In the nose of a robot vacuum cleaner lies a small control panel. This piece is its dark cover: it frames the start key, and lamps and a remote-control receiver work through it.

Datum: the robot's centre at floor level, with y negative toward the nose.
- The nose's top surface is turned about the centre axis, with a section of R197 centred at radius 73.1, height −50.
- The opening to cover is open to the rear. Its front edge is R199 about y = 61.5. Its sides run from x = ±61 at y = −100 to ±43 at −145.
- Rear edge: flush with the nose's, R180 about y = 61.5.
- Key: 29 × 11 mm at its flange, narrowing upward by 1° a side, corners R2.5, centred at y = −129.5. Its flange, 1.2 mm wider all round, has its top at height 136.3 and may rise to 136.7.
- Circuit board: top face at height 130.7, 2.2 mm screws from below at x = ±37, y = −126.5.
- 30,000 a year.

Lamps and infrared must pass while the board stays hidden, so the cover is moulded in smoked polycarbonate from a polished cavity.

It is a 2.5 mm shell that lies on top of the nose. It laps the opening by 2.5 mm in front and 6.5 mm at each side, and that lap takes the glue. Sitting on the surface, it needs no rebate in the nose.

The key's hole leaves 0.25 mm all round at the flange, enough for free travel. Key and hole taper apart from there, so the gap that shows at the top is about 0.4 mm. A thin collar round the hole reaches down to 136.7 mm. It guides the key and stops its flange from coming out. Left whole, the shell's own underside would dip below the collar in front, to 136.47 mm over the flange's front corners. The key could rise only 0.17 mm there instead of 0.4, and a small error in switch or moulding would leave it pressing on its switch. The underside is therefore cut back flat to 136.7 mm over the flange and 0.5 mm round it, which takes at most 0.4 mm off the shell.

Two bosses, 5 mm across at their ends, come down to the board's top face with pilots for the 2.2 mm screws. The board therefore hangs from the cover itself, and key, switch and lamps stay in line whatever the glue joint does. The pilots are 1.9 mm, 0.86 of the screw's diameter. The 1.75 mm that suits ABS is too tight for polycarbonate: the bosses might crack in time.

CAD program (OpenSCAD, mm):

```openscad
// Brow.

$fn = 96;

WALL = 3.0;
DRAFT = 1.0;
LEAST_DRAFT = 0.6;
SMALL_BOSS = 5.0;
SMALL_PILOT = 1.9;  // for 2.2 tapping screws in polycarbonate
CROWN = 154.5;
PROFILE = [[800, 7], [200, 25]];  // radius, and the slope at which the arc ends
SPINE = -WALL;  // offset of the nose's top surface from the profile
BUMP = 4.0;
SEAM_GAP = BUMP + 0.5;
LID_FRONT = -114;
LID_ARC = 180;
BROW_LENGTH = 21.5;
BROW_HALF = 66;
BROW_RISE = 2.5;
KEY_Y = -129.5;
KEY_SIZE = [29, 11];
KEY_CORNER = 2.5;
KEY_PLAY = 0.4;
BOARD = 1.6;
PANEL_AT = [0, -127.5, 129.1];
PANEL_HOLE = [37, 1];
TACT_HEIGHT = 4.3;

KEY_FOOT = PANEL_AT[2] + BOARD + TACT_HEIGHT;
KEY_SHOULDER = KEY_FOOT + 1.3;

ARC_STEPS = 24;
SECTOR = 70;  // the part of a turn that holds the brow
eps = 0.01;

// Centre (radius, z) of an arc of the profile
function centre(i) = i == 0
    ? [0, CROWN - PROFILE[0][0]]
    : centre(i - 1) + (PROFILE[i - 1][0] - PROFILE[i][0]) * [sin(PROFILE[i - 1][1]), cos(PROFILE[i - 1][1])];

// Points (radius, z) along the profile, so far outside it
function arcs(offset) = [
    for (i = [0 : len(PROFILE) - 1])
        let (start = i == 0 ? 0 : PROFILE[i - 1][1], end = PROFILE[i][1])
            for (j = [min(i, 1) : ARC_STEPS])
                let (a = start + (end - start) * j / ARC_STEPS)
                    centre(i) + (PROFILE[i][0] + offset) * [sin(a), cos(a)]
];

function reversed(points) = [for (i = [len(points) - 1 : -1 : 0]) points[i]];

// Height of the skin's offset surface over a spot on the brow
function top_z(x, y, offset) =
    let (c = centre(1), radial = norm([x, y]) - c[0])
        c[1] + sqrt(pow(PROFILE[1][0] + offset, 2) - pow(radial, 2));

module turned() {
    rotate([0, 0, -90 - SECTOR / 2])
        rotate_extrude(angle = SECTOR, $fn = 360)
            children();
}

// All that lies inside the skin's offset surface
module dome(offset) {
    points = arcs(offset);
    rim = points[len(points) - 1];
    turned()
        polygon(concat(points, [[rim[0], 100], [0, 100]]));
}

// The wall between two offsets of the profile
module skin(outer, inner) {
    turned()
        polygon(concat(arcs(outer), reversed(arcs(inner))));
}

module rounded(r) {
    offset(r = r) offset(delta = -r) children();
}

module brow_strip() {
    rear = LID_FRONT - SEAM_GAP;
    intersection() {
        translate([0, rear + LID_ARC])
            difference() {
                circle(LID_ARC + BROW_LENGTH, $fn = 480);
                circle(LID_ARC, $fn = 480);
            }
        polygon([
            [-BROW_HALF - 2, -100], [-BROW_HALF + 16, -145],
            [BROW_HALF - 16, -145], [BROW_HALF + 2, -100]
        ]);
    }
}

// The brow in plan: a strip along the nose's rear edge
module brow_outline() {
    rounded(8) brow_strip();
    // The rear corners are sharper
    intersection() {
        rounded(1) brow_strip();
        translate([-100, -126]) square([200, 40]);
    }
}

// The key's outline, grown, and drawn up from z0 to z1, narrowing by the draft
module key_column(grow, z0, z1, draft) {
    r = KEY_CORNER + grow;
    hull()
        for (x = [-1, 1], y = [-1, 1])
            translate([x * (KEY_SIZE[0] / 2 - KEY_CORNER), KEY_Y + y * (KEY_SIZE[1] / 2 - KEY_CORNER), z0])
                cylinder(h = z1 - z0, r1 = r, r2 = r - (z1 - z0) * tan(draft));
}

module at_panel_holes() {
    for (side = [1, -1])
        translate([side * PANEL_HOLE[0], PANEL_AT[1] + PANEL_HOLE[1], PANEL_AT[2] + BOARD])
            children();
}

module under() {
    post = 150 - PANEL_AT[2] - BOARD;
    d = SMALL_BOSS + 0.4;
    intersection() {
        union() {
            key_column(1.4, KEY_SHOULDER, 150, -DRAFT);
            at_panel_holes()
                cylinder(h = post, r1 = d / 2 - post * tan(LEAST_DRAFT), r2 = d / 2);
        }
        dome(SPINE + 1);
    }
}

module brow() {
    pilot_top = top_z(PANEL_HOLE[0], PANEL_AT[1] + PANEL_HOLE[1], SPINE);
    difference() {
        union() {
            intersection() {
                skin(SPINE + BROW_RISE, SPINE);
                translate([0, 0, 100])
                    linear_extrude(70) brow_outline();
            }
            under();
        }
        // Levels collar and shell over the key's flange
        key_column(1.7, KEY_FOOT, KEY_SHOULDER + KEY_PLAY, LEAST_DRAFT);
        key_column(0.25, KEY_SHOULDER, 150, -LEAST_DRAFT);
        at_panel_holes()
            translate([0, 0, -eps])
                cylinder(h = pilot_top - PANEL_AT[2] - BOARD + eps, d = SMALL_PILOT);
    }
}

brow();
```
